This piece carries everything else in a cat-eye spectacle frame: two lenses, two nose pads and two temples. We need 3,000 a year, in a mottled pattern that survives repolishing.

Measure x back from its foremost point, y from the middle, z up from the rims' lowest point.

- Lenses: base 4, 110 degree bevel, boxed 51 mm wide and 17 mm apart. They are cut to your outline and fitted warm.
- Clear acetate pads: foot 17.5 x 3 mm, nasal edge centred at x 4.6, y 8, z 16.7, leaning 25 degrees, turned 2.5 degrees. Their nose face is a 36 mm arc.
- Temples: each butts at x 11.4, z 36.5, between y 64.2 and 68, 5 mm high. The joint leans 4 degrees, top back, and opens 2.5 degrees outward.
- Hinge anchors: 4.4 x 2.3 x 3.2 mm, waisted, centred at y 62.5, z 36.5, pushed in hot.

Pulling the frame off puts 2.2 N outward on each temple, 110 mm behind the bridge.

The pattern has to go right through, the rims must stretch warm over a lens, and the pads are acetate, so I use mottled cellulose acetate. It is milled from a 12 mm slab, back first, then tumbled and polished. The end pieces and the curve come out of one block, with no glued parts.

The face is a 130 mm sphere. The rim thins from about 3.8 mm at the brow to 3.1 mm at the bottom, which leaves at least 0.5 mm of lip beside a groove 0.6 mm deep. The bridge, 5.2 x 3.7 mm with a 1.1 mm brow bevel, sees 2.2 x 110 / 10.5 = 23 MPa.

Each anchor pocket is milled 0.1 mm undersize a side, so the hot anchor pushes acetate into its own waist. Pocket and pad rebate have 0.8 mm corners, which a 1.5 mm cutter can reach. The pad rebates have 0.03 mm of clearance for the joint. The end pieces finish on the slanted joint plane, where the temples stop.

The part in CadQuery (millimetres):

```python
"""Front. The blank has plain pockets, as before the hinges are sunk in."""

import cadquery as cq
from math import cos, radians, sin, sqrt, tan

RIGHT = -1  # the way along y from that temple to the nose
BASE_R = 130  # base curve 4
POLE_Y, POLE_Z = 26, 31  # foremost point of that sphere
RIM_T, RIM_TAPER = 3.6, 2.5  # the back's sphere lies so much lower, which thins the rim downward
BROW_BEVEL, RIM_ROUND = 1.1, 0.4
HALF_W, BRIDGE_X, ARCH_Z = 68, 1, 31  # half the width; crown and underside of the bridge
END_Y, END_TOP, END_BOTTOM, UNDER_R = 67.2, 39, 33.9, 2.8  # corners of the end piece, and the hollow under it
JOINT_X, JOINT_TILT = 11.4, 4  # where the temple butts on the end piece
LUG_ROWS = [(6, 53, 11, 41.5), (10.3, 57.5, 34, 39.3), (12, 59.2, 34.2, 38.6)]  # the rim swells into the end piece: x, inner y, bottom, top
LENS_W, LENS_GAP = 51, 17
NASAL, TEMPORAL = LENS_GAP / 2, LENS_GAP / 2 + LENS_W
LENS_LINE = [(NASAL, 26), (11.5, 32.2), (20, 35.5), (33, 37.6), (46, 38), (55.5, 36.2), (TEMPORAL, 30), (58.4, 24.3),
             (55.8, 17.2), (51.2, 9.7), (43.8, 4.2), (34, 2.3), (23.8, 4.1), (15.3, 10.2), (10.3, 18.6)]
BROW_LINE = [(0, 36.2), (8, 36.8), (17, 38.4), (29, 40), (42, 40.8), (55, 40.4), (END_Y, END_TOP)]
RIM_LINE = [(62.9, 31.6), (61.3, 24.6), (58.2, 16.4), (53.2, 8.2), (44.8, 2), (34, 0), (22.8, 1.9)]
NOSE_Y, NOSE_Z, NOSE_R, NOSE_LEAN, NOSE_ARC = 8, 16.7, 36, 25, 30  # beside the nose the rim is an arc: its middle, radius, lean and angle
GROOVE_D, GROOVE_X, BEVEL_ANGLE = 0.6, 1.6, 110  # takes the standard 110 degree bevel of lens edgers
PAD_L = 17.5
PAD_H = 4.5
PAD_BACK_ROUND = 0.8
PAD_T = 3
SEAT_X = 4.6
SEAT_TILT = 2.5
PAD_GAP = 0.03
TEMPLE_Z, TEMPLE_SLOPE = 36.5, 8.5
SLEEVE_T = 3.8
SPREAD = 2.5
PIVOT_Y = 1.7
BASE_T = 0.6
ANCHOR_W, ANCHOR_H, ANCHOR_L, ANCHOR_R, ANCHOR_LEAD = 4.4, 2.3, 3.2, 0.5, 0.4
WAIST_D, WAIST_FROM, WAIST_TO = 0.3, 1, 2.1
PILOT_INSET, PILOT_R = 0.1, 0.8  # the pocket is milled so much too small; what the hot anchor pushes aside fills its waist
BACK_R, BACK_POLE_Z = BASE_R - RIM_T, POLE_Z - RIM_TAPER
FLANK = tan(radians(BEVEL_ANGLE / 2))
INNER_Y = HALF_W - SLEEVE_T
MITRE = JOINT_TILT - TEMPLE_SLOPE  # the joint, as the temple sees it


def curve_x(y, z, radius=BASE_R, pole_z=POLE_Z):
    return BASE_R - sqrt(radius**2 - (y - POLE_Y) ** 2 - (z - pole_z) ** 2)


def lens_line(inset, count=56):
    """Points round the groove's root, moved toward the middle of the lens."""
    line = cq.Edge.makeSpline([cq.Vector(0, y, z) for y, z in LENS_LINE], periodic=True)
    spots = [(line.positionAt(k / count), line.tangentAt(k / count)) for k in range(count)]
    return [cq.Vector(curve_x(p.y, p.z, BASE_R - GROOVE_X), p.y + inset * t.z, p.z - inset * t.y) for p, t in spots]


def lens_ring(profile):
    """A section (inset, x from the groove's root) run round the lens."""
    loops = [[p + cq.Vector(x, 0, 0) for p in lens_line(inset)] for inset, x in profile]
    rails = [cq.Edge.makeSpline(loop, periodic=True, parameters=list(range(len(loop) + 1))) for loop in loops]
    faces = [cq.Face.makeRuledSurface(a, b) for a, b in zip(rails, rails[1:] + rails[:1])]
    return cq.Workplane(obj=cq.Solid.makeSolid(cq.Shell.makeShell(faces)).fix())


def lens_prism(inset):
    return (
        cq.Workplane("YZ", origin=(-1, 0, 0))
        .spline([(p.y, p.z) for p in lens_line(inset)], periodic=True)
        .close()
        .extrude(JOINT_X + 2)
    )


def dome(radius, pole_z):
    """All that lies behind a face of the front: the eye's sphere, which runs into the bridge."""
    arc = [(y, -sqrt(radius**2 - (y - POLE_Y) ** 2)) for y in (NASAL, POLE_Y, HALF_W + 5)]
    crown = (0, BRIDGE_X - radius)
    eye_start = (-arc[0][1] / radius, (NASAL - POLE_Y) / radius)
    return (
        cq.Workplane("YZ", origin=(BASE_R, 0, pole_z))
        .moveTo(*crown)
        .spline([arc[0]], tangents=[(1, 0), eye_start], includeCurrent=True)
        .threePointArc(arc[1], arc[2])
        .lineTo(arc[2][0], 0)
        .lineTo(0, 0)
        .close()
        .revolve(180, (0, 0, 0), (1, 0, 0))
    )


def curved_edges(front):
    return front.faces("%SPHERE or %REVOLUTION").edges()


def anchor():
    """Shank, waist and a head with a lead-in, ahead of the joint."""
    body = cq.Workplane("YZ")
    for start, end, less in ((-BASE_T / 3, WAIST_FROM, 0), (WAIST_FROM, WAIST_TO, WAIST_D), (WAIST_TO, ANCHOR_L, 0)):
        body = body.union(
            cq.Workplane("YZ", origin=(-end, 0, 0))
            .rect(ANCHOR_W - 2 * less, ANCHOR_H - 2 * less)
            .extrude(end - start)
            .edges("|X")
            .fillet(ANCHOR_R - less)
        )
    body = body.faces("<X").edges().chamfer(ANCHOR_LEAD)
    return body.rotate((0, 0, 0), (0, 1, 0), -TEMPLE_SLOPE)


def pilot_pocket():
    return (
        cq.Workplane("YZ", origin=temple(RIGHT, y=PIVOT_Y).toTuple()[0])
        .rect(ANCHOR_W - 2 * PILOT_INSET, ANCHOR_H - 2 * PILOT_INSET)
        .extrude(ANCHOR_L, both=True)
        .edges("|X")
        .fillet(PILOT_R)
    )


def pad_rebate():
    rebate = (
        cq.Workplane("XZ", origin=(0, -PAD_GAP, 0))
        .rect(PAD_L + 2 * PAD_GAP, 2 * (PAD_T + PAD_GAP))
        .extrude(-PAD_H)
        .edges("|Y")
        .fillet(PAD_BACK_ROUND)
    )
    return cq.Workplane(obj=rebate.val().moved(pad_place(RIGHT)))


def temple(hand, x=0, y=0, z=0):
    """A place on that temple."""
    return (
        cq.Location((JOINT_X, -hand * INNER_Y, TEMPLE_Z))
        * cq.Location((0, 0, 0), (0, 1, 0), TEMPLE_SLOPE)
        * cq.Location((0, 0, 0), (0, 0, 1), -hand * SPREAD)
        * cq.Location((x, hand * y, z))
    )


def pad_place(hand):
    to_nose = cq.Vector(0, hand * cos(radians(NOSE_LEAN)), -sin(radians(NOSE_LEAN)))
    seat = cq.Plane((SEAT_X + PAD_GAP, -hand * NOSE_Y, NOSE_Z), cq.Vector(1, 0, 0).cross(to_nose), to_nose)
    return cq.Location(seat) * cq.Location((0, 0, 0), (0, 0, 1), -hand * SEAT_TILT)


def nose(turn):
    """A point of the arc beside the nose, and the way up the arc there."""
    lean, angle = radians(NOSE_LEAN), radians(180 + NOSE_LEAN + turn)
    point = (NOSE_Y + NOSE_R * (cos(lean) + cos(angle)), NOSE_Z + NOSE_R * (sin(lean) + sin(angle)))
    return point, (sin(angle), -cos(angle))


blank = False

lug = cq.Solid.makeLoft(
    [
        cq.Wire.makePolygon(
            [
                cq.Vector(x, y, bottom),
                cq.Vector(x, HALF_W + 2, bottom),
                cq.Vector(x, HALF_W + 2, top),
                cq.Vector(x, y, top),
            ],
            close=True,
        )
        for x, y, bottom, top in LUG_ROWS
    ],
    True,
)
behind = dome(BACK_R, BACK_POLE_Z).cut(cq.Workplane(obj=lug))

nose_low, low_way = nose(NOSE_ARC / 2)
nose_high, high_way = nose(-NOSE_ARC / 2)
under_end = (RIM_LINE[0][0] + UNDER_R, END_BOTTOM)
hollow = cq.Edge.makeTangentArc(cq.Vector(*RIM_LINE[0]), cq.Vector(0.15, 1), cq.Vector(*under_end))

front = (
    cq.Workplane("YZ", origin=(-1, 0, 0))
    .spline(BROW_LINE, tangents=[(1, 0), (1, -0.15)], scale=False)
    .lineTo(HALF_W, TEMPLE_Z)
    .lineTo(END_Y, END_BOTTOM)
    .lineTo(*under_end)
    .threePointArc(hollow.positionAt(0.5), RIM_LINE[0])
    .spline([*RIM_LINE[1:], nose_low], tangents=[(-0.15, -1), low_way], includeCurrent=True)
    .threePointArc((NOSE_Y, NOSE_Z), nose_high)
    .spline([(0, ARCH_Z)], tangents=[high_way, (-1, 0)], includeCurrent=True)
    .close()
    .extrude(JOINT_X + 2)
    .intersect(dome(BASE_R, POLE_Z))
)
front = curved_edges(front).filter(lambda edge: edge.Center().z > END_BOTTOM + RIM_ROUND).chamfer(BROW_BEVEL)
front = front.cut(behind)

beyond_joint = (
    cq.Workplane("XY")
    .box(20, 200, 200, centered=(False, True, True))
    .rotate((0, 0, 0), (0, 1, 0), MITRE)
)
front = front.cut(cq.Workplane(obj=beyond_joint.val().moved(temple(RIGHT))))

walls = front.faces("%EXTRUSION").edges().vals()
rim_edges = [edge for edge in curved_edges(front).vals() if any(edge.isSame(wall) for wall in walls)]
front = front.newObject(rim_edges).fillet(RIM_ROUND)

front = (
    front.cut(lens_prism(GROOVE_D))
    .cut(lens_ring([(0, 0), *[(2 * GROOVE_D, way * 2 * GROOVE_D * FLANK) for way in (1, -1)]]))
    .cut(pad_rebate())
    .cut(pilot_pocket() if blank else cq.Workplane(obj=anchor().val().moved(temple(RIGHT, y=PIVOT_Y))))
    .mirror("XZ", union=True)
)

result = front
```
